- Backbone of a crawler's track tensioner: a grease piston pushes it forward, and it holds the recoil spring compressed.
- Datum: the piston's front face; forward is positive.
- Piston: socket 30 in diameter, 19 deep.
- Gland with wiper: bore 40, from 52 to 72 with a new track. The rod moves 60 back and 40 forward through it.
- Rear spring plate: bore 33, 25 long, rear face at 147.
- Spring: 316 free, 272 fitted, 22.4 kN.
- Front spring block: bore 26 with a 3 x 45° mouth at 424. It recoils 20 and must then stop solidly.
- M20 x 1.5 nut, 18 high, on a washer seated at 449. It winds the spring up from its free length.
- In recoil the idler's rim comes back to 521.
- Kerb load 35.3 kN. Mud; 400 a year.

One bar does the work of piston rod, spring bolt and end stop, so I choose 42CrMo4, turned, with ground seats and hard chrome 15 µm thick for the wiper's surface.

The diameters fall toward the front so that the spring and its seats slide on from there: 40 through the gland, 33 for the pressed spring plate, a 32 stem, a 25.7 journal and the M20 thread. The steps do the locating. One backs the spring plate. A 45° cone at 404 meets the block after 20 of recoil. The shoulder at 449 stops the nut, which fixes the spring at 272 without measuring.

The thread is 62 long: 44 to wind the spring plus 18 for the washer and most of the nut. The tip ends at 511, 10 short of the recoiling idler. The weakest section is the 17.7 mm thread relief, where the spring's 22.4 kN gives 91 MPa before tightening.

The model, in CadQuery:

```python
"""Tension rod. z runs forward from the spigot's rear end, 18 behind the piston's front face; the _Y values are measured from the sprocket's axle."""

import cadquery as cq

ROD_PRESS = 0.06
YOKE_Y = 875
ADJUST, ADJUST_SPARE, RECOIL = 60, 40, 20  # from a new track: back to take it off, and forward for tolerance and wear, which need 26
SPRING_FREE = 316
SPRING_FITTED = 272
SEAT_T = 15
SEAT_BORE = 33
BOSS_L = 10
BLOCK_L = 70
BLOCK_Y = YOKE_Y - BLOCK_L
SPRING_Y = BLOCK_Y - SPRING_FITTED
SEAT_Y = SPRING_Y - SEAT_T
ROD_D, STEM_D, JOURNAL_D, JOURNAL_PLAY, ROD_SPIGOT_D, ROD_SPIGOT_L = 40, 32, 26, 0.3, 30, 18
BLOCK_LEAD = (STEM_D - JOURNAL_D) / 2  # as the spring is wound up, this cone leads the block from the thread onto the journal
ROD_THREAD = 20
WASHER_LAND = 2.5
RELIEF_D = 17.7
RELIEF_L = 4
SPRING_NUT = (30, 18)
ROD_THREAD_L = SPRING_FREE - SPRING_FITTED + SPRING_NUT[1]  # the nut winds the spring up from its free length, and lets it down again
PISTON_L = 30
GLAND_L = 20
BARREL_LIP = 10
OVERRUN = 12
MOUTH_Y = SEAT_Y - ADJUST - 5
GLAND_Y = MOUTH_Y - BARREL_LIP - GLAND_L
PISTON_Y = GLAND_Y - OVERRUN - ADJUST_SPARE - PISTON_L
ROD_Y = PISTON_Y + PISTON_L - ROD_SPIGOT_L
ROD_SHOULDER = SEAT_Y - ROD_Y
ROD_STOP = BLOCK_Y - BOSS_L - RECOIL - ROD_Y  # the block's cone seats on this one before the spring goes solid
ROD_NUT = BLOCK_Y + SEAT_T - ROD_Y  # the nut is tightened on this shoulder, which sets the spring's length
ROD_L = ROD_NUT + ROD_THREAD_L
ROD_OUTSIDE = [((ROD_SPIGOT_D + ROD_PRESS) / 2, 0, "C", 1), ((ROD_SPIGOT_D + ROD_PRESS) / 2, ROD_SPIGOT_L), (ROD_D / 2 - 0.03, ROD_SPIGOT_L, "C", 1),
               (ROD_D / 2 - 0.03, ROD_SHOULDER, "C", 0.5), ((SEAT_BORE + ROD_PRESS) / 2, ROD_SHOULDER, "R", 1),
               ((SEAT_BORE + ROD_PRESS) / 2, ROD_SHOULDER + SEAT_T + BOSS_L), (STEM_D / 2, ROD_SHOULDER + SEAT_T + BOSS_L + 2), (STEM_D / 2, ROD_STOP),
               ((JOURNAL_D - JOURNAL_PLAY) / 2, ROD_STOP + BLOCK_LEAD + JOURNAL_PLAY / 2, "R", 0.5), ((JOURNAL_D - JOURNAL_PLAY) / 2, ROD_NUT, "C", 0.5),
               (ROD_THREAD / 2, ROD_NUT), (ROD_THREAD / 2, ROD_L, "C", 1.5)]


def rim(body, radius, z):
    """The circular edge of a turned piece at this radius and height."""
    return body.edges("%CIRCLE").filter(lambda e: abs(e.radius() - radius) < 1e-3 and abs(e.Center().z - z) < 1e-3)


rod = (
    cq.Workplane("XZ")
    .polyline([(0, 0)] + [p[:2] for p in ROD_OUTSIDE] + [(0, ROD_L)])
    .close()
    .revolve(360, (0, 0, 0), (0, 1, 0))
)

# corners marked ("C", chamfer) or ("R", radius)
for radius, z, *ease in ROD_OUTSIDE:
    if ease:
        kind, size = ease
        edge = rim(rod, radius, z)
        rod = edge.chamfer(size) if kind == "C" else edge.fillet(size)

relief = (
    cq.Workplane("XY", origin=(0, 0, ROD_NUT + WASHER_LAND))
    .circle(ROD_D / 2)
    .circle(RELIEF_D / 2)
    .extrude(RELIEF_L)
)

result = rod.cut(relief)
```
